Inside a transformer's case, two live terminals must be held apart from each other and from the steel core. The origin is the middle of the case's outer terminal face: x along the busbar, y inward, z across. The case's inner walls are at x = ±14, y = 6 and z = 55. Ribs on its sides stop the part at y = 27 and take the screwdriver's push. Each terminal is an L-shaped plate, 8.4 mm wide and 1.5 mm thick, centred on x = ±9.6, with its contact face at y = 19 and an M4 screw at z = 48.6 whose tip reaches y = 25. The screw's tapped collar, 5.5 mm across, stands out behind the plate to y = 22. The plate's tail runs forward at z = 41.3 to a solder hole at y = 10. An 8.4 x 7.4 mm clamp must rise 8 mm without turning. Wires come in from +z at y = 17.2; a link between the coils passes at x = 0, y = 24. The core's corner has a 17 mm radius about y = 32, z = 27.5. A 1.2 mm seal wire must pass through the part outside the case, at y = 0, z = 38. V-0, 20,000 a year.

Both plates slide in from the ends, along x, and the case then shuts them in, so no fasteners are needed. Each pocket is open to its own end for the same reason, and the mould can part in the middle. I use PBT-GF30 V-0, which stays stiff in 1.2 mm walls and stands the heat of soldering nearby.

Each slot gives the plate 0.15 mm of play on each side at its mouth, and its draft leaves 0.06 mm at the blind end. A small crush rib holds the plate until the case is closed. It reaches 0.15 mm into the plate's place, because the plate can shift 0.06 mm away from it: that leaves a bite of 0.09 mm at the blind end, where a reach of 0.04 mm would miss the plate by 0.02 mm. The rib's end is chamfered, so that the plate slides up and crushes it, and doesn't shave it off. The clamp's room is too narrow for it to turn. Caps close over the screw tips.

A heel lies between tails and core; its 4.2 mm rounding clears the core's corner by 0.8 mm. It stops at y = 13.5, so the solder holes stay free. A channel between the pockets, formed by a slide, lets the coils' link through. The seal tab is 5 x 2 mm with a 1.5 mm hole.

CAD program (CadQuery, mm):

```python
"""Terminal block. A plate with its screw slides into each end, and the shells shut it in."""

import cadquery as cq

HEIGHT = 114
THICK = 32
WALL = 2
TOP = HEIGHT / 2
FLOOR = THICK / 2 - WALL
PLAY = 0.2
FIT = 0.15
RIB_DRAFT = 0.6
RIB = 1.2
BAY_Z = 38
BAY_DEEP = 4
TAB_W, TAB_Y, TAB_R, SEAL_HOLE, SEAL_Y = 5, -2, 1.5, 1.5, 0
POLE_X = 9.6
PORT_Y = 17.2
PORT_L = 5.6
POLE_Z = 48.6
POLE_D = 4
PLATE_Y = 19
PLATE_W = 8.4
PLATE_T = 1.5
PLATE_R = 1.3
TAIL_DROP = 7.3
TAIL_L = 12.3
BLOCK_WALL, BLOCK_BACK, BLOCK_R, HEEL_Y, HEEL_BLEND, TAB_T, CRUSH_W, CRUSH = 1.2, 27, 1.5, 13.5, 4.2, 2, 0.6, 0.15
BLOCK_X, BLOCK_FRONT, BLOCK_TOP, POCKET_X = FLOOR - FIT, BAY_DEEP + WALL + 2 * FIT, TOP - WALL - 2 * PLAY, POLE_X - PLATE_W / 2 - PLAY
TIP_ROOM = POLE_D + PLATE_T + 3 * PLAY


def pad(y0, y1, z, width, x0, x1, r=0):
    """A rectangle from y0 to y1 about height z, drawn from x0 to x1 and narrowing on the way."""
    plan = cq.Workplane("YZ", origin=(x0, (y0 + y1) / 2, z)).rect(y1 - y0 - 2 * r, width - 2 * r)
    if r:
        plan = plan.offset2D(r)
    return plan.extrude(x1 - x0, taper=RIB_DRAFT)


def plate_section(plane, play=0):
    """The L of a terminal plate, in the plane's own x and y: the conductor lies on y = 0, and the tail rises beside it."""
    left, under = -play - TAIL_DROP, -play - PLATE_T
    right, end = PLATE_W / 2, TAIL_L + 2 * play
    inside = PLATE_T + play - TAIL_DROP
    outer_r, inner_r = PLATE_R + PLATE_T + play, PLATE_R - play
    return (
        cq.Workplane(plane)
        .moveTo(left, end)
        .lineTo(left, under + outer_r)
        .tangentArcPoint((outer_r, -outer_r))
        .lineTo(right, under)
        .lineTo(right, play)
        .lineTo(inside + inner_r, play)
        .tangentArcPoint((-inner_r, inner_r))
        .lineTo(inside, end)
        .close()
    )


def link_channel():
    """It parts the block's two pockets, and is open downward for the link between the coils."""
    height = BLOCK_TOP - BAY_Z + TAB_W
    return (
        cq.Workplane("XZ", origin=(0, BLOCK_BACK, BLOCK_TOP - RIB - height / 2))
        .rect(2 * (POCKET_X - RIB), height)
        .extrude(BLOCK_BACK - BLOCK_FRONT - BLOCK_WALL, taper=RIB_DRAFT)
    )


slot_plane = cq.Plane(origin=(BLOCK_X, PLATE_Y, POLE_Z), xDir=(0, 0, 1), normal=(1, 0, 0))
slot = plate_section(slot_plane, FIT).extrude(POCKET_X - BLOCK_X, taper=RIB_DRAFT)
tail, back = POLE_Z - TAIL_DROP, PLATE_Y + PLATE_T + FIT + BLOCK_WALL

# The heel parts the plates from the core, and leaves the ends of their tails free for the solder
heel = tail - FIT - BLOCK_WALL
block = pad(BLOCK_FRONT, back, (heel + POLE_Z) / 2, POLE_Z - heel, 0, BLOCK_X, r=HEEL_BLEND)
block = block.cut(cq.Workplane("XY").box(2 * THICK, HEEL_Y, TOP, centered=(True, False, False)))

# Pockets, the stem of the seal tab, and caps over the screws' tips
for y1, z0, z1, x1 in (
    (back, tail + PLATE_T + FIT, BLOCK_TOP, BLOCK_X),
    (BLOCK_FRONT + BLOCK_WALL, BAY_Z - TAB_W / 2, POLE_Z, POCKET_X),
):
    block = block.union(pad(BLOCK_FRONT, y1, (z0 + z1) / 2, z1 - z0, 0, x1))
block = block.union(pad(PLATE_Y, BLOCK_BACK, POLE_Z, TIP_ROOM + 2 * BLOCK_WALL, 0, BLOCK_X, r=BLOCK_R))

# Rooms for the clamp, the conductor's way in, and the screw's tip: from y, to y, z, width
for room in (
    (0, PLATE_Y + PLATE_T + FIT, POLE_Z, PLATE_W + 3 * FIT),
    (PORT_Y - PORT_L / 2, PLATE_Y + PLAY, BLOCK_TOP, PORT_L),
    (PLATE_Y, BLOCK_BACK - BLOCK_WALL, POLE_Z, TIP_ROOM),
):
    block = block.cut(pad(*room, BLOCK_X, POCKET_X))
block = block.cut(slot)

# a crush rib keeps the plate in until the shells are on: it reaches further than the plate can shift away, and its end is a lead-in
crush_rib = cq.Workplane("XY", origin=(POCKET_X, PORT_Y, tail + CRUSH - CRUSH_W)).box(
    POLE_X - POCKET_X, CRUSH_W, CRUSH_W, centered=(False, True, False)
).edges(">X and >Z").chamfer(CRUSH_W / 2)
block = block.union(crush_rib).cut(link_channel())
block = block.mirror("YZ", union=True)

tab = (
    cq.Workplane("YZ", origin=(0, TAB_Y, BAY_Z))
    .box(BLOCK_FRONT + PLAY - TAB_Y, TAB_W, TAB_T, centered=(False, True, True))
    .edges("|X and <Y")
    .fillet(TAB_R)
    .faces(">X")
    .workplane(origin=(0, SEAL_Y, BAY_Z))  # for the seal wire
    .hole(SEAL_HOLE)
)

result = block.union(tab)
```
